The first gear of a small servo's train sits on the motor's shaft. Datum: the motor's front face on the shaft's axis, z away from the motor; mm.

Requirements:
- Fixed for life to a plain steel shaft, 2 across, that ends at z 4.0.
- Drives a hard-anodised aluminium wheel: 52 teeth, module 0.3, 20° pressure angle, profile shift -0.4, axis 9.6 away, face from z 2.6 to 3.8.
- Passes 8 mN m at stall and runs at up to 19,300 rpm.
- Turns inside a pocket 5.4 across with its roof at z 4.3; the motor's boss reaches z 1.2.
- Greased, indoors or in dry weather.
- 100,000 a year.

A centre distance of 9.6 mm at module 0.3 means 64 teeth in the pair, so the pinion has 12. That few would be undercut by a standard hob. A shift of +0.4 prevents this and balances the wheel's -0.4, which keeps the centres at their nominal distance.

The tips are then 4.44 mm across and the roots 3.09 mm. A 1.98 mm bore, 0.02 mm tight on the shaft, leaves 0.55 mm of metal under the teeth, so a plain press fit is enough.

The tooth force is only 0.008/0.0018 = 4.4 N. Free-cutting brass carries that and turns, reams and hobs quickly.

At 2.4 mm long the pinion fills z 1.6 to 4.0. It overlaps the wheel's face at both ends, and clears the boss by 0.4 mm and the roof by 0.3 mm. The teeth are thinned by 0.015 mm for backlash.

The model, in FreeCAD:

```python
"""Motor pinion, drawn from its end toward the motor: z 0 here lies at z 1.6 from the motor's front face."""

import math
import FreeCAD as App
import Part
from FreeCAD import Vector


class Gear:
    def __init__(self, module, teeth, shift, thinning):
        self.module = module
        self.teeth = teeth
        self.shift = shift
        self.thinning = thinning


BACKLASH = 0.015
MOTOR_PINION = Gear(0.3, 12, 0.4, BACKLASH)
PRESSURE_ANGLE = 20
MOTOR_PINION_L = 2.4
GEAR_EDGE = 0.1
STEEL_PRESS = 0.02
MOTOR_SHAFT_D = 2


def polar(radius, angle):
    return Vector(radius * math.cos(angle), radius * math.sin(angle), 0)


def tip_d(gear):
    return gear.module * (gear.teeth + 2 + 2 * gear.shift)


def root_d(gear):
    return gear.module * (gear.teeth - 2.5 + 2 * gear.shift)


def half_tooth(gear, radius):
    """Half the angle that an involute tooth spans at this radius, in radians."""
    alpha, pitch_r = math.radians(PRESSURE_ANGLE), gear.module * gear.teeth / 2
    thickness = gear.module * (math.pi / 2 + 2 * gear.shift * math.tan(alpha)) - gear.thinning
    roll = math.acos(min(1, pitch_r * math.cos(alpha) / radius))
    return thickness / (2 * pitch_r) + math.tan(alpha) - alpha - math.tan(roll) + roll


def tooth_gaps(gear):
    """The gaps between a gear's teeth; one tooth stands on +x."""
    pitch, root, rim = 2 * math.pi / gear.teeth, root_d(gear) / 2, tip_d(gear) / 2 + 0.05
    base = gear.module * gear.teeth / 2 * math.cos(math.radians(PRESSURE_ANGLE))
    foot = base if base > root + 0.05 else root
    radii = (foot, (foot + rim) / 2, rim)
    near = [polar(r, half_tooth(gear, r)) for r in radii]
    far = [polar(r, pitch - half_tooth(gear, r)) for r in radii]
    floor = [polar(root, half_tooth(gear, foot)), polar(root, pitch / 2), polar(root, pitch - half_tooth(gear, foot))]
    outer = polar(rim + 0.2, pitch / 2)
    edges = [
        Part.Arc(*near).toShape(),
        Part.LineSegment(near[-1], outer).toShape(),
        Part.LineSegment(outer, far[-1]).toShape(),
        Part.Arc(*reversed(far)).toShape(),
    ]
    if foot > root:
        edges.append(Part.LineSegment(far[0], floor[-1]).toShape())
    edges.append(Part.Arc(*reversed(floor)).toShape())
    if foot > root:
        edges.append(Part.LineSegment(floor[0], near[0]).toShape())
    gap = Part.Face(Part.Wire(edges))
    return [gap.rotated(Vector(0, 0, 0), Vector(0, 0, 1), i * 360 / gear.teeth) for i in range(gear.teeth)]


gear = MOTOR_PINION
length = MOTOR_PINION_L
bore = MOTOR_SHAFT_D - STEEL_PRESS

tip, edge = tip_d(gear) / 2, GEAR_EDGE
points = [(bore / 2, edge), (bore / 2 + edge, 0), (tip - edge, 0), (tip, edge),
          (tip, length - edge), (tip - edge, length), (bore / 2 + edge, length), (bore / 2, length - edge)]
profile = Part.Face(Part.makePolygon([Vector(x, 0, z) for x, z in points + points[:1]]))
# Start the turn in the middle of a gap, so that the seam splits no tooth
profile.rotate(Vector(0, 0, 0), Vector(0, 0, 1), 180 / gear.teeth)
blank = profile.revolve(Vector(0, 0, 0), Vector(0, 0, 1), 360)

result = blank.cut([gap.extrude(Vector(0, 0, length)) for gap in tooth_gaps(gear)])
Part.show(result)
```
